We need the closing cover under a palm-sized servo, 200,000 a year. Take z from the servo's underside, x from the middle of the case, in mm.

The case above has its seam at z 2.1, outline 40.4 × 20.5, walls 1.2, and round screw columns of 2.05 radius at x ±17.7, y ±7.7. Four 2 mm screws come from below; their heads, 3.3 × 1.05, may not stand out. A circuit board lies at z 2.8, with its parts hanging down, and the cover must keep it from dropping. The motor's rear boss, 4.8 across, ends at z 2.2, x 10.6; the motor is only pressed in, so it must not be able to back out.

A flat three-core lead, 4.2 × 1.4, leaves over the seam at the -x end. Just inside, it dips to z 1.35. A tug on it must not reach the solder. Expect mud and splashes.

Injection-moulded ABS gives the locating lip, the motor stop and the cable grip in one piece. The floor is 1.1 mm thick, which leaves 1.7 mm for the parts under the board.

A lip 1 mm thick rises 0.5 past the seam. It centres the cover in the walls with 0.05 play and ends 0.2 below the board. It is cut away over 6.6 mm where the lead dips. A small ring on the floor ends 0.05 under the motor's rear boss, so the motor can't work loose.

Open corner notches 1.1 deep sink the screw heads and leave 1 mm of plastic under each. At the cable end I mould the lower half of a nozzle. A ridge 0.35 high bites into the lead as the screws are tightened, so a pull ends there.

The lip alone would not keep splashes out: its 0.05 play is open all round, and so are the grooves between the lead's cores. So I seal the cover with a 0.5 mm bead of MS polymer sealant along the outer foot of the lip, which passes inside the screws. It must be free of silicone, whose vapour would foul the motor's brushes. At the lip's gap the bead steps out onto the seam and crosses the ridge, because the floor inside lies 0.65 below the lead and the bead would miss it there. A second bead goes across the slot in the case before the lead is laid in, and fills the grooves on that side. The screws are tightened while the sealant is wet, so that the seam closes, and what squeezes out is wiped off. A cover that has been opened needs fresh beads.

The pin gate sits in a shallow dimple, and its stub stays below the outer face.

CAD program (build123d, mm):

```python
"""Bottom cover."""

from collections import namedtuple
from math import radians, tan
from build123d import *

CASE_L, CASE_W, CASE_R = 40.4, 20.5, 1.0  # at the lower seam
WALL = 1.2
LOWER_SEAM = 2.1
SEAM_PLAY = 0.05
SCREW_X, SCREW_Y = 17.7, 7.7
SCREW_CLEAR_D = 2.2
COLUMN_R = 2.05
INSIDE_R = 0.35
GATE_D, GATE_STUB, GATE_DIMPLE_D, GATE_SINK = 0.6, 0.15, 1.3, 0.25  # a pin gate tears off below the face
COVER_EDGE_R, NOTCH_R, NOTCH_Z, NOTCH_EDGE_R = 0.9, 2.2, 1.1, 0.3
FLOOR_T, COVER_LIP_T, COVER_TOP = 1.1, 1.0, 2.6
DIMPLE_X, DIMPLE_D, DIMPLE_GATE_D = 10.2, 2.4, 0.9
NOZZLE_X, NOZZLE_KNEE_X, NOZZLE_W, NOZZLE_TIP_W = -22.2, -21.2, 6.3, 5.5
NOZZLE_BOTTOM = 0.9
NOZZLE_TIP_BOTTOM = 1.2
CORE_D = 1.4  # one core of the ribbon
SLOT_W, SLOT_H, GRIP_H = 3 * CORE_D + 0.1, CORE_D + 0.05, 0.35
Mesh = namedtuple("Mesh", "module pinion wheel centres pressure_angle addendum shift backlash")
PIN_CENTRES = 9.0
MESH_4 = Mesh(0.7, 9, 23, 11.4, 25, 0.95, 0.3, 0.05)
OUTPUT_X = -9.8
CENTRE_X = OUTPUT_X + MESH_4.centres
MOTOR_X = CENTRE_X + PIN_CENTRES
END_PLAY = 0.1
DECK_UNDER = 21.6
MOTOR_L = 18.0
MOTOR_BOSS_D = 4.8
MOTOR_REAR_H = 1.4
BOARD_X0 = -16.2
LEAD_NOTCH_W = 6.6
UPWARD = (Align.CENTER, Align.CENTER, Align.MIN)
DOWNWARD = (Align.CENTER, Align.CENTER, Align.MAX)
SCREW_SPOTS = [(x, y) for x in (-SCREW_X, SCREW_X) for y in (-SCREW_Y, SCREW_Y)]


def level(z):
    return Plane.XY.offset(z)


def case_outline(inset):
    with BuildSketch() as outline:
        RectangleRounded(CASE_L - 2 * inset, CASE_W - 2 * inset, max(CASE_R - inset / 2, 0.5))
    return outline.sketch


def corners(radius):
    """Four corner blocks, each rounded about its case screw."""
    size = 10
    with BuildSketch() as blocks:
        with GridLocations(2 * (SCREW_X - radius) + size, 2 * (SCREW_Y - radius) + size, 2, 2):
            RectangleRounded(size, size, radius)
    return blocks.sketch


def gate_dimple(d=GATE_DIMPLE_D, gate_d=GATE_D):
    """A dimple, open at z = 0, round the stub of a pin gate."""
    with BuildPart() as dimple:
        Cone(d / 2, (d - GATE_SINK) / 2, GATE_SINK, align=UPWARD)
        with Locations((0, 0, GATE_SINK)):
            Cylinder(gate_d / 2, GATE_STUB, align=DOWNWARD, mode=Mode.SUBTRACT)
    return dimple.part


def nozzle(root_z, tip_z):
    """The half of the cable nozzle between the lower seam and these heights."""
    with BuildPart() as half:
        for x, width, z in ((-CASE_L / 2 + WALL / 3, NOZZLE_W, root_z), (NOZZLE_KNEE_X, NOZZLE_W, root_z), (NOZZLE_X, NOZZLE_TIP_W, tip_z)):
            lean = abs(z - LOWER_SEAM) * tan(radians(2))
            with BuildSketch(Plane.YZ.offset(x)) as section:
                Polygon((-width / 2, LOWER_SEAM), (width / 2, LOWER_SEAM), (width / 2 - lean, z), (lean - width / 2, z), align=None)
                fillet([v for v in section.vertices() if abs(v.Y - z) < 0.01], 0.2)
        loft(ruled=True)
    return half.part


def cable_slot():
    with BuildPart() as slot:
        with Locations((NOZZLE_X, 0, LOWER_SEAM)):
            Box(BOARD_X0 - NOZZLE_X, SLOT_W, SLOT_H, align=(Align.MIN, Align.CENTER, Align.MIN))
    return slot.part


with BuildPart() as cover:
    with BuildSketch():
        add(case_outline(0))
    extrude(amount=LOWER_SEAM)
    fillet(cover.edges().group_by(Axis.Z)[0], COVER_EDGE_R)
    with BuildSketch():
        add(corners(NOTCH_R))
    extrude(amount=NOTCH_Z, mode=Mode.SUBTRACT)
    in_corners = [e for e in cover.edges() if abs(e.center().X) > SCREW_X - NOTCH_R - 0.01 and abs(e.center().Y) > SCREW_Y - NOTCH_R - 0.01]
    rims = [e for e in in_corners if e.bounding_box().max.Z < COVER_EDGE_R + 0.01]
    ledges = [e for e in in_corners if abs(e.center().Z - NOTCH_Z) < 0.01 and (abs(e.center().X) > CASE_L / 2 - 0.5 or abs(e.center().Y) > CASE_W / 2 - 0.5)]
    fillet(rims + ledges, NOTCH_EDGE_R)
    add(nozzle(NOZZLE_BOTTOM, NOZZLE_TIP_BOTTOM))
    # The lip locates the cover, and keeps the board from dropping more than 0.2
    # A bead of silicone-free sealant along its outer foot, and across the ridge under the lead, seals the seam
    with BuildSketch(level(LOWER_SEAM)):
        add(case_outline(WALL + SEAM_PLAY))
        add(corners(COLUMN_R + 2 * SEAM_PLAY), mode=Mode.SUBTRACT)
    extrude(amount=COVER_TOP - LOWER_SEAM)
    chamfer(cover.edges().group_by(Axis.Z)[-1], 0.15)
    with BuildSketch(level(FLOOR_T)):
        add(case_outline(WALL + SEAM_PLAY + COVER_LIP_T))
        add(corners(NOTCH_R + COVER_LIP_T), mode=Mode.SUBTRACT)
    extrude(amount=COVER_TOP - FLOOR_T, mode=Mode.SUBTRACT)
    fillet(cover.faces().filter_by_position(Axis.Z, FLOOR_T - 0.01, FLOOR_T + 0.01).sort_by(SortBy.AREA)[-1].edges(), INSIDE_R)
    add(cable_slot(), mode=Mode.SUBTRACT)
    with Locations((WALL - CASE_L / 2, 0, FLOOR_T + INSIDE_R)):  # the lip is cut away where the lead dips
        Box(2 * COVER_LIP_T, LEAD_NOTCH_W, COVER_TOP, align=(Align.MIN, Align.CENTER, Align.MIN), mode=Mode.SUBTRACT)
    with BuildSketch(level(FLOOR_T)):  # a ring behind the motor's rear boss shuts it in
        with Locations((MOTOR_X, 0)):
            Circle(MOTOR_BOSS_D / 2)
            Circle(MOTOR_BOSS_D / 2 - COVER_LIP_T, mode=Mode.SUBTRACT)
    extrude(amount=DECK_UNDER - MOTOR_L - MOTOR_REAR_H - SEAM_PLAY - FLOOR_T)
    with Locations((-CASE_L / 2, 0, LOWER_SEAM)):  # a ridge bites into the ribbon as the cover is screwed down
        Box(COVER_LIP_T, SLOT_W - 2 * END_PLAY, GRIP_H, align=UPWARD)
    with Locations(*[(x, y, NOTCH_Z) for x, y in SCREW_SPOTS]):
        Cylinder(SCREW_CLEAR_D / 2, COVER_TOP, align=UPWARD, mode=Mode.SUBTRACT)
    with Locations((DIMPLE_X, 0)):
        add(gate_dimple(DIMPLE_D, DIMPLE_GATE_D), mode=Mode.SUBTRACT)

result = cover.part
```
